A vacuum box needs short pipe ports that take standard clamped flanges. There are ten on each box, 400 a year.

Requirements, measured from the outer face of the wall:
- Wall: 8 mm stainless 304 with a 20.4 mm hole. The sealing weld is made from inside the box.
- Outer end: ISO 2861 KF16 flange, 30 mm diameter, 17.2 mm recess, 15° back.
- The clamp's wing nut reaches 11 mm behind the flange face and must leave at least 12 mm to the wall for fingers.
- The port must stand square and at a fixed height without a jig.
- Load: full vacuum inside; at one port a hose pulls 50 N sideways, 84 mm beyond the flange face.
- Wiped with alcohol, never baked.

The shape is round and its sealing face must be true to its recess, so I turn it from 304 bar, with face and recess cut in one chucking.

The flange face stands 25 mm off the wall, which leaves 14 mm behind the wing nut. The tube is 20 mm outside with a 16 mm bore. It goes on through the wall and ends flush with the inside, where the weld is made.

A 24 mm shoulder, 2 mm thick with a short cone in front, seats on the wall's outer face. It sets the height and squares the stub before welding.

The hose's 50 N acts 109 mm from the wall. The tube's section modulus is 464 mm³, so the stress is 50 × 109 / 464 = 12 MPa. The flange keeps the standard's 3 mm rim and 15° back.

The part in OpenSCAD (millimetres):

```openscad
// Port stub.

$fn = 96;

WALL = 8;
KF_OD = 30;
KF_RIM = 3;
KF_RECESS = 17.2;
KF_RECESS_DEPTH = 2.5;
KF_TUBE = 20;
KF_BORE = 16;
KF_TAPER = tan(15);
KF_BACK = KF_RIM + KF_TAPER * (KF_OD - KF_TUBE) / 2;
KF_REACH = 25;
// seats a stub on the wall for welding
SHOULDER_D = 24;
SHOULDER_T = 2;
SHOULDER_TAPER = 5;

// ISO 2861 KF16: the face lies on z = 0, the tube rises to length.
module kf_flange_profile(length, bore) {
    polygon([
        [bore / 2, KF_RECESS_DEPTH],
        [KF_RECESS / 2, KF_RECESS_DEPTH],
        [KF_RECESS / 2, 0],
        [KF_OD / 2, 0],
        [KF_OD / 2, KF_RIM],
        [KF_TUBE / 2, KF_BACK],
        [KF_TUBE / 2, length],
        [bore / 2, length]
    ]);
}

module shoulder_profile() {
    translate([0, KF_REACH - SHOULDER_T])
        polygon([
            [KF_BORE / 2, -SHOULDER_TAPER],
            [KF_TUBE / 2, -SHOULDER_TAPER],
            [SHOULDER_D / 2, 0],
            [SHOULDER_D / 2, SHOULDER_T],
            [KF_BORE / 2, SHOULDER_T]
        ]);
}

rotate_extrude()
    union() {
        kf_flange_profile(KF_REACH + WALL, KF_BORE);
        shoulder_profile();
    }
```
